Design the body of a lamp head, 50,000 a year. Datum: beam axis and the plane where the colour film rests.

- Ahead: 0.2 mm film, then a glass lens 54 mm across, to be centred. A 67 mm ring screws on outside, M64 × 0.75, and stops on a shoulder 0.5 mm behind the datum.
- Behind: a 34 mm LED board, underside at 3.5 mm, with two M2.5 × 5 screws at 14 mm radius. Under it goes a thermal pad, 19 × 0.5 mm, squeezed by a fifth. It sheds up to 3 W; the outside stays under 60 °C.
- Side: a 7.95 mm shank, 14 long, 8 mm behind the datum. Its 11 mm collar seats 32.5 mm off axis. An M3 × 10 countersunk screw from the front crosses it 23 mm off axis.
- Beside the shank: a cord bush, head 10 mm, for a 7 mm hole with 6.3 mm flats in a 0.8 to 1.6 mm wall.

A hand presses 50 N on the middle.

Heat and the many inside features call for die-cast aluminium, A380, powder coated black outside. I machine only what must fit. Draft is 1.5° outside and 2.5° inside, over a 2.5 mm floor.

A solid step for the lens would cast badly, so seven 2 mm ribs and the shank's lug carry it. A 54.3 mm nest turned in them seats the film and centres the lens.

The board stands on a 21 mm pedestal that takes its heat to the floor. Four cores thin it and leave the middle solid under the LED. A well 0.4 mm deep squeezes the pad by a fifth, and the screw holes are blind.

The lug holds a reamed 8 mm socket with a spot face for the collar. The cross screw's countersink sinks its head 0.3 mm below the film.

The wall is over 4 mm thick, too much for the bush. A 10.5 mm spot face outside and a cast flat inside bring it to about 1.1 mm there.

The model, in CadQuery:

```python
"""Housing. z runs from its back along the beam: the film rests at z = 17, and the shank lies toward -y."""

from math import cos, radians, sin, sqrt, tan
import cadquery as cq

SHANK_L = 14
CROSS_AT = 9.5
HEAD_D, HEAD_H = 67, 24.5
BACK_BEVEL = 1.4
DRAFT_OUT = 1.5
RING_SKIRT = 8  # the ring is a flush cap that the fingers turn
RING_THREAD = 64
RING_RELIEF = 1.2
RING_NECK = 62.8
RIM_Z, FLOOR, MOUTH_D, DRAFT_IN = 22, 2.5, 59, 2.5  # 2 of wall stay under the thread
RIB_T, RIB_OUT, RIB_STEP = 2, 5, 45  # ribs round the wall seat and centre the lens
CORNER_R, ROOT_R = 2, 0.8
TONGUE_Z, TONGUE_HOLE, LUG_W, LUG_Y = 9, 8, 12, 18.5  # reamed socket in a lug on the wall
SPOT_Y, SPOT_D = 32.5, 11.5  # spot face for the shank's collar
CROSS_HOLE, CROSS_HEAD, CROSS_SUNK = 3.4, 6.72, 0.3  # ISO 10642, sunk below the film
CORD_ANGLE = 27
CORD_Z = 9
CORD_HOLE, CORD_FLATS = 7, 6.3  # the flats keep the strain relief bush from turning
CORD_SPOT_R, CORD_SPOT_D = 29.7, 10.5  # spot face that thins the wall, with its coat, to what the bush snaps on
CORD_LAND = 0.3  # a flat cast inside the wall, on which the bush's barbs bear
BUSH_HEAD = 4.2
BUSH_PANEL = 1.6
SHOULDER_Z = HEAD_H - RING_SKIRT
CROSS_Y = CROSS_AT - SPOT_Y
DOME_OUT, DOME_R, DOME_L = 15, 30, 42  # the lens's dome: its stand-out from the ring, and the half axes of its elliptic profile
LENS_EDGE = 3.5
DOME_D = 50
NEST_D, NEST_LEAD = 54.3, 1  # turned in the ribs for lens and film
FILTER_T = 0.2
DOME_H = round(DOME_L * (1 - sqrt(1 - (DOME_D / 2 / DOME_R) ** 2)), 1)
LENS_Z = HEAD_H + DOME_OUT - DOME_H - LENS_EDGE
SEAT_Z = LENS_Z - FILTER_T
BOARD_T = 1
LED_H, LED_GAP = 0.5, 2  # the LED with its solder, and the air between it and the film
SCREW_D = 2.5
SCREW_PITCH = 0.45
SCREW_R = 14
SCREW_ANGLE = 60
SCREW_TAPPED = 5
SCREW_DRILLED = 6.5
BED_D, BOSS_D = 21, 6  # a faced pedestal takes the board's heat to the floor
CORE_D, CORE_R, CORE_DRAFT = 4.8, 5.3, 3  # four cores round its solid middle keep it castable
WELL_D = 19.4
WELL_DEPTH = 0.4
BOARD_Z = SEAT_Z - LED_GAP - LED_H - BOARD_T
SCREWS = [(side * SCREW_R * cos(radians(SCREW_ANGLE)), side * SCREW_R * sin(radians(SCREW_ANGLE))) for side in (1, -1)]
CORES = [(CORE_R * cos(radians(angle)), CORE_R * sin(radians(angle))) for angle in range(SCREW_ANGLE, 360, 90)]


def outside_r(z):
    """The radius of the housing's drafted wall."""
    return HEAD_D / 2 - (SHOULDER_Z - z) * tan(radians(DRAFT_OUT))


def housing_casting(stock=0):
    """The housing before it is machined, with stock on rim, spigot, shoulder, lens nest and pedestal."""
    rim, shoulder, seat, bed = (z + stock for z in (RIM_Z, SHOULDER_Z, SEAT_Z, BOARD_Z))
    spigot, nest, slope = RING_THREAD / 2 + stock, NEST_D / 2 - stock, tan(radians(DRAFT_IN))
    at_rim = cq.Plane(origin=(0, 0, rim))
    at_bed = cq.Plane(origin=(0, 0, bed))
    cup = (
        cq.Workplane("XZ")
        .polyline([(0, 0), (outside_r(0) - BACK_BEVEL, 0), (outside_r(BACK_BEVEL), BACK_BEVEL), (outside_r(shoulder), shoulder),
                   (spigot + (rim - shoulder) * slope, shoulder), (spigot, rim), (0, rim)])
        .close()
        .revolve(360, (0, 0, 0), (0, 1, 0))
    )
    pocket = (
        cq.Sketch()
        .circle(MOUTH_D / 2)
        .parray(MOUTH_D / 2, 0, 360, 360 // RIB_STEP)
        .slot(2 * RIB_OUT - RIB_T, RIB_T, mode="s")
        .reset()
        .push([(0, -MOUTH_D / 2)])
        .rect(LUG_W, MOUTH_D - 2 * LUG_Y, mode="s")
        .reset()
        .parray(MOUTH_D / 2, CORD_ANGLE - 90, 360, 1)
        .rect(2 * CORD_LAND, CORD_SPOT_D, mode="s")
        .reset()
        .vertices()
        .filter(lambda v: v.Center().Length > MOUTH_D / 2 - 0.01 or abs(v.Y + LUG_Y) < 0.01)
        .fillet(CORNER_R)
        .reset()
    )

    # the pedestal: a round bed with a boss at each end, its x axis through the screws
    bed_r, boss_r = BED_D / 2, BOSS_D / 2
    corner_x = sqrt((bed_r + CORNER_R) ** 2 - (boss_r + CORNER_R) ** 2)  # centre of the corner's fillet
    x, y = (v * bed_r / (bed_r + CORNER_R) for v in (corner_x, boss_r + CORNER_R))  # where it meets the bed
    along_screws = cq.Plane(
        origin=(0, 0, bed), xDir=(cos(radians(SCREW_ANGLE)), sin(radians(SCREW_ANGLE)), 0), normal=(0, 0, 1)
    )
    pedestal = (
        cq.Workplane(along_screws)
        .moveTo(corner_x, -boss_r)
        .lineTo(SCREW_R, -boss_r)
        .threePointArc((SCREW_R + boss_r, 0), (SCREW_R, boss_r))
        .lineTo(corner_x, boss_r)
        .tangentArcPoint((x, y), relative=False)
        .threePointArc((0, bed_r), (-x, y))
        .tangentArcPoint((-corner_x, boss_r), relative=False)
        .lineTo(-SCREW_R, boss_r)
        .threePointArc((-SCREW_R - boss_r, 0), (-SCREW_R, -boss_r))
        .lineTo(-corner_x, -boss_r)
        .tangentArcPoint((-x, -y), relative=False)
        .threePointArc((0, -bed_r), (x, -y))
        .tangentArcPoint((corner_x, -boss_r), relative=False)
        .close()
        .extrude(FLOOR - bed, taper=-DRAFT_IN)
    )
    return (
        cup
        .cut(cq.Workplane(at_rim).placeSketch(pocket).extrude(FLOOR - rim, taper=DRAFT_IN))
        .union(pedestal)
        .cut(cq.Workplane(at_bed).pushPoints(CORES).circle(CORE_D / 2).extrude(FLOOR - bed, taper=CORE_DRAFT))
        .edges()
        .filter(lambda e: abs(e.Center().z - FLOOR) < 0.01)
        .fillet(ROOT_R)
        .cut(cq.Workplane(at_rim).circle(nest).extrude(seat - rim, taper=DRAFT_IN))
    )


def wall_plane(angle, z, r):
    """A plane on the housing's wall, whose normal points outward, at an angle from the shank."""
    c, s = cos(radians(angle)), sin(radians(angle))
    return cq.Plane(origin=(r * s, -r * c, z), xDir=(c, s, 0), normal=(s, -c, 0))


r, neck, nest = RING_THREAD / 2, RING_NECK / 2, NEST_D / 2

# the ring's thread outside, the lens's nest inside
thread_cut = (
    cq.Workplane("XZ")
    .polyline([(HEAD_D, SHOULDER_Z), (HEAD_D, RIM_Z), (neck, RIM_Z), (r, RIM_Z - r + neck), (r, SHOULDER_Z + RING_RELIEF),
               (neck, SHOULDER_Z + RING_RELIEF), (neck, SHOULDER_Z)])
    .close()
    .revolve(360, (0, 0, 0), (0, 1, 0))
)
nest_cut = (
    cq.Workplane("XZ")
    .polyline([(0, SEAT_Z), (nest, SEAT_Z), (nest, RIM_Z - NEST_LEAD), (nest + NEST_LEAD, RIM_Z), (0, RIM_Z)])
    .close()
    .revolve(360, (0, 0, 0), (0, 1, 0))
)
housing = housing_casting().cut(thread_cut).cut(nest_cut)

housing = (
    housing.copyWorkplane(cq.Workplane("XY", origin=(0, 0, BOARD_Z)))
    .circle(WELL_D / 2)
    .cutBlind(-WELL_DEPTH)
    .pushPoints(SCREWS)
    .hole(SCREW_D, SCREW_TAPPED)
    .pushPoints(SCREWS)
    .hole(SCREW_D - SCREW_PITCH, SCREW_DRILLED)
)
housing = (
    housing.copyWorkplane(cq.Workplane("XY", origin=(0, CROSS_Y, SEAT_Z)))
    .cskHole(CROSS_HOLE, CROSS_HEAD + 2 * CROSS_SUNK, 90, SEAT_Z - TONGUE_Z)
)

tongue_wall = wall_plane(0, TONGUE_Z, SPOT_Y)
housing = (
    housing
    .cut(cq.Workplane(tongue_wall).circle(SPOT_D / 2).extrude(2))
    .cut(cq.Workplane(tongue_wall).circle(TONGUE_HOLE / 2).extrude(-(SHANK_L + 2)))
)

cord_wall = wall_plane(CORD_ANGLE, CORD_Z, CORD_SPOT_R)
cord_hole = cq.Sketch().circle(CORD_HOLE / 2).rect(2 * CORD_HOLE, CORD_FLATS, mode="i")
housing = (
    housing
    .cut(cq.Workplane(cord_wall).circle(CORD_SPOT_D / 2).extrude(BUSH_HEAD))
    .cut(cq.Workplane(cord_wall).placeSketch(cord_hole).extrude(-2 * BUSH_PANEL))
)

result = housing
```
